- Seat for a soft rubber lip that catches dirty water under a roller brush and leads it forward into a tray.
- It lies along the rear edge of the tray's floor, between end walls 878 mm apart. The floor is made of three pieces that meet level, 311 mm either side of the middle.
- The lip's flat foot is 18 mm wide. A tapped bar clamps it from above.
- Lip and bar are 4.2 mm thick together. Above the seat's front edge the brush turns 10 mm over the floor.
- Seven M4 screws come up through floor, seat and lip, 9 mm from the rear edge: one in the middle and the rest every 140 mm.
- Water on the floor must not run back over the rear edge.
- The lip folds under less than 5 N.
- Always wet; 60 a year.

The lip needs a straight, flat seat across a floor that is made of three pieces. One bar over the full length bridges both joints, so the rubber doesn't follow their steps.

It is 877.8 mm long, which just drops between the end walls, and 18 mm wide like the lip's foot. The thickness is free up to 5.8 mm, where the bar above would touch the brush. At 4.8 mm it leaves the brush 1 mm, raises the lip above the floor and forms a sill along the rear edge that holds the water in the tray. The strip is bedded in sealant, ends included, or water would creep through the 0.1 mm gaps at the end walls and along the floor's two joints. It also keeps the clamped edge straight between screws 140 mm apart, where the lip's few newtons hardly count.

Seven plain 4.5 mm holes pass the M4 screws, since the bar above holds the threads. The strip is laser-cut from 6061 plate, drilled in a jig so that its holes match the lip's, and anodised against the standing water.

CAD program (build123d, mm):

```python
"""Lower strip."""

from functools import cache
from build123d import *

CUT = Mode.SUBTRACT
STRIP = 4.76
CLEAR = {3: 3.4, 4: 4.5, 5: 5.5, 6: 6.6, 8: 9}
BLADE_HALF = 438.9
STRIP_WIDTH = 18
LOWER_BLADE_SCREWS, SILL_SCREW = (-280, -140, 0, 140, 280), 420


def rect(x0, x1, y0, y1, r=0, mode=Mode.ADD):
    with Locations(((x0 + x1) / 2, (y0 + y1) / 2)):
        RectangleRounded(x1 - x0, y1 - y0, r, mode=mode) if r else Rectangle(x1 - x0, y1 - y0, mode=mode)


def discs(points, d, mode=CUT):
    with Locations(*points):
        Circle(d / 2, mode=mode)


def strip(half, width, t, screws, d=CLEAR[4], corner=2):
    with BuildPart() as part:
        with BuildSketch():
            rect(-half, half, 0, width, corner)
            for x in screws:
                discs([(x, STRIP_WIDTH / 2)], d)
        extrude(amount=t)
    return part.part


LIP_SCREWS = (-SILL_SCREW, *LOWER_BLADE_SCREWS, SILL_SCREW)


@cache
def make_lower_strip():
    return strip(BLADE_HALF, STRIP_WIDTH, STRIP, LIP_SCREWS, corner=0.5)


result = make_lower_strip()
```
